A lid is needed for the electronics bay of a crop-spraying drone that stands in sun, rain and chemical mist; 6,000 a year. Measured from the arm axes (z up), the body's rim lies at z 28, 0.5 mm inside an outline with corners at (±64, ±175), (±146, ±93) and (±126, 0). Centred 2.75 mm inside that outline runs a groove 2.6 mm wide and 3.3 deep, holding a 2.5 mm square sponge cord to be squeezed by a third. Posts with M3 threads end at (±75, -141, 38), (±128, -66, 41), (±128, 65, 32) and (±66, 150, 37.5), each with an O-ring 3.5 x 1.5 round its screw. A controller 40 mm high stands in the middle on a deck whose top is at z 27.

Years of sun rule out plain ABS, so the lid is moulded in ASA, 2.2 mm thick. The roof rises to z 82.5 and leaves 53 mm above the deck. Its panels are slightly curved and stepped rather than flat, which stiffens a thin wall, and the skirt leans 15 degrees, so it draws easily from a two-part mould. A tongue 1.3 mm thick at its root reaches 1.6 mm down into the body's groove. It locates the lid and presses the cord from 2.5 to 1.7 mm. Each screw passes a boss that stands on the post. The holes are 4.2 mm for an M3 screw, because two mouldings this large will not agree to a few tenths. A seat 6.4 mm wide and 1.2 deep under each boss grips the O-ring, which therefore stays in the lid when it comes off.

The model, in CadQuery:

```python
"""Canopy."""

import math
import cadquery as cq

DRAFT = 1
PLAN_HALF = [(64, -175), (146, -93), (126, 0), (146, 93), (64, 175)]
RIM_Z = 28
SEAL_FITTED = 1.7
SEAL_LINE = 2.75
SEAL_GROOVE, SEAL_TONGUE, CANOPY_FOOT = 3.3, 1.2, 3.8
CANOPY_WALL, SKIRT_LEAN, SKIRT_LAND, WING_Z = 2.2, 15, 1.6, 38.5
CANOPY_Z, SEAL_Z = RIM_Z + 0.2, RIM_Z - SEAL_GROOVE
ROOF_AXIS_Z, TAIL_AXIS_Z = -331, -494
SPINE_HALF, SPINE_R, SPINE_CROWN, SPINE_FLANK, SPINE_FOOT_X = 54, 411, 2.5, 34, 74
SHOULDER = [(56, 406), (104, 394), (150, 377.5)]          # x and radius of the front side panels
TAIL_PANEL = [(52, 561), (64, 561), (135, 530)]             # the same for the rear ones
STEP_LINE, WING_LINE = [(66, 21, 72), (122, -9, 51)], [(124, 0), (86, 150)]
CANOPY_SCREWS = [(s * x, y, z) for x, y, z in ((75, -141, 44), (128, -66, 47), (128, 65, 38), (66, 150, 43.5)) for s in (1, -1)]
CANOPY_BOSS_H, POST_D = 6, 8
CANOPY_HOLE, CANOPY_SEAT = 4.2, 7                # wide, for the scatter of two large mouldings
ORING_FITTED = 1.2
ORING_SEAT = 6.4
Y, Z = cq.Vector(0, 1, 0), cq.Vector(0, 0, 1)


def tan(angle):
    return math.tan(math.radians(angle))


def both_sides(half):
    """A plan from its right half."""
    return [*half, *[(-x, y) for x, y in reversed(half)]]


def oblong(u0, u1, v0, v1):
    return [(u0, v0), (u1, v0), (u1, v1), (u0, v1)]


def inset(points, by):
    """The polygon with every side moved inward."""
    p = [cq.Vector(*q) for q in points]
    hand = math.copysign(1, sum(a.cross(b).z for a, b in zip(p, p[1:] + p[:1])))
    inward = [Z.cross(b - a).normalized() * hand for a, b in zip(p, p[1:] + p[:1])]
    moved = [q + (m + n) * (by / (1 + m.dot(n))) for q, m, n in zip(p, inward[-1:] + inward[:-1], inward)]
    return [(q.x, q.y) for q in moved]


def drafted(points, start, end, draft=0):
    """A polygon drawn from start to end along z, narrowing by the draft."""
    ends = ((points, start), (inset(points, abs(end - start) * tan(draft)), end))
    wires = [cq.Wire.makePolygon([cq.Vector(x, y, at) for x, y in outline], close=True) for outline, at in ends]
    return cq.Workplane(obj=cq.Solid.makeLoft(wires, True))


def peg(at, way, d, length, draft=0):
    """A round boss, or the pin that forms a hole."""
    at = cq.Vector(*at)
    if draft:
        return cq.Solid.makeCone(d / 2, d / 2 - length * tan(draft), length, at, way)
    return cq.Solid.makeCylinder(d / 2, length, at, way)


def screw_pegs(drop, way, d, length, draft=0):
    """The same peg at every canopy screw, starting below its seat by the drop."""
    return cq.Compound.makeCompound([peg((x, y, z - drop), way, d, length, draft) for x, y, z in CANOPY_SCREWS])


def facet(a, b, c, inside):
    """The plane through three points, looking away from inside."""
    a, b, c = cq.Vector(*a), cq.Vector(*b), cq.Vector(*c)
    normal = (b - a).cross(c - a).normalized()
    return a, normal * math.copysign(1, normal.dot(a - cq.Vector(*inside)))


def trimmed(body, faces, by=0):
    """A body trimmed by planes (point, outward normal), each moved inward."""
    for p, n in faces:
        outside = cq.Workplane(cq.Plane(origin=p - n * by, normal=n)).box(1000, 1000, 1000, centered=(True, True, False))
        body = body.cut(outside)
    return body


PLAN = both_sides(PLAN_HALF)


def seal_band(wide, start, end, draft=0):
    """A band along the middle of the rim, narrowing by the draft."""
    outer = drafted(inset(PLAN, SEAL_LINE - wide / 2), start, end, draft)
    return outer.cut(drafted(inset(PLAN, SEAL_LINE + wide / 2), start, end, -draft))


def about_x(profile, axis_z, crowned=False):
    """A roof panel: a section of (x, radius) swung about a cross axis under the body; its first points may lie on an arc."""
    points = [(x, axis_z + r) for x, r in profile]
    section = cq.Workplane("XZ").moveTo(*points[0])
    if crowned:
        section = section.threePointArc(points[1], points[2])
    for point in points[3 if crowned else 1:]:
        section = section.lineTo(*point)
    return (
        section.lineTo(points[-1][0], 0)
        .lineTo(points[0][0], 0)
        .close()
        .revolve(70, (0, axis_z, 0), (1, axis_z, 0))
        .rotate((0, 0, axis_z), (1, 0, axis_z), -35)
    )


def canopy_form(by=0):
    """Spine, side panels and wings, trimmed by the leaning skirt."""
    foot = CANOPY_Z - (1 if by else 0)
    skirt = drafted(inset(PLAN, by * 1.04 - (CANOPY_Z + SKIRT_LAND - foot) * tan(SKIRT_LEAN)), foot, 90, SKIRT_LEAN)
    edge = SPINE_HALF - by * 0.25

    (x0, y0, z0), (x1, y1, z1) = STEP_LINE
    step = facet((x0, y0, z0), (x1, y1, z1), (x0 + 5, y0 + 10, z0 - 12), (90, -90, 0))
    shoulder = trimmed(about_x([(x, r - by * 1.05) for x, r in SHOULDER], ROOF_AXIS_Z, crowned=True), [step], by)
    (x0, y0), (x1, y1) = WING_LINE
    crease = facet((x0, y0, WING_Z), (x1, y1, WING_Z), (x0 - 4, y0, WING_Z + 7), (0, 0, 0))
    tail = trimmed(about_x([(x, r - by * 1.08) for x, r in TAIL_PANEL], TAIL_AXIS_Z), [crease, (cq.Vector(0, -6, 0), -Y)], by)
    side = shoulder.union(tail).union(drafted(oblong(40, 160, -20, 190), 0, WING_Z - by))

    flank = (SPINE_FOOT_X - by, SPINE_R - by - (SPINE_FOOT_X - by - edge) * tan(SPINE_FLANK))
    spine = about_x([(-edge, SPINE_R - by), (0, SPINE_R + SPINE_CROWN - by), (edge, SPINE_R - by)], ROOF_AXIS_Z, crowned=True)
    bank = about_x([(edge, SPINE_R - by), flank], ROOF_AXIS_Z)
    flanks = cq.Workplane().add(bank).add(bank.mirror("YZ")).add(side).add(side.mirror("YZ"))
    return spine.union(flanks).intersect(skirt)


canopy = canopy_form().intersect(drafted(PLAN, CANOPY_Z, 90, DRAFT))
canopy = canopy.cut(canopy_form(CANOPY_WALL).intersect(drafted(inset(PLAN, CANOPY_FOOT), CANOPY_Z, 90, DRAFT)))
# the tongue enters the body's groove, locates the canopy and squeezes the cord
canopy = canopy.union(seal_band(SEAL_TONGUE + 0.1, CANOPY_Z, SEAL_Z + SEAL_FITTED, 2))
canopy = canopy.union(canopy_form(CANOPY_WALL / 2).intersect(screw_pegs(CANOPY_BOSS_H, Z, POST_D + 1, 12, -DRAFT)))
canopy = (
    canopy.cut(screw_pegs(0, Z, CANOPY_SEAT, 8, -5))
    .cut(screw_pegs(0, -Z, CANOPY_HOLE, CANOPY_BOSS_H))
    .cut(screw_pegs(CANOPY_BOSS_H, Z, ORING_SEAT, ORING_FITTED))
)

result = canopy
```
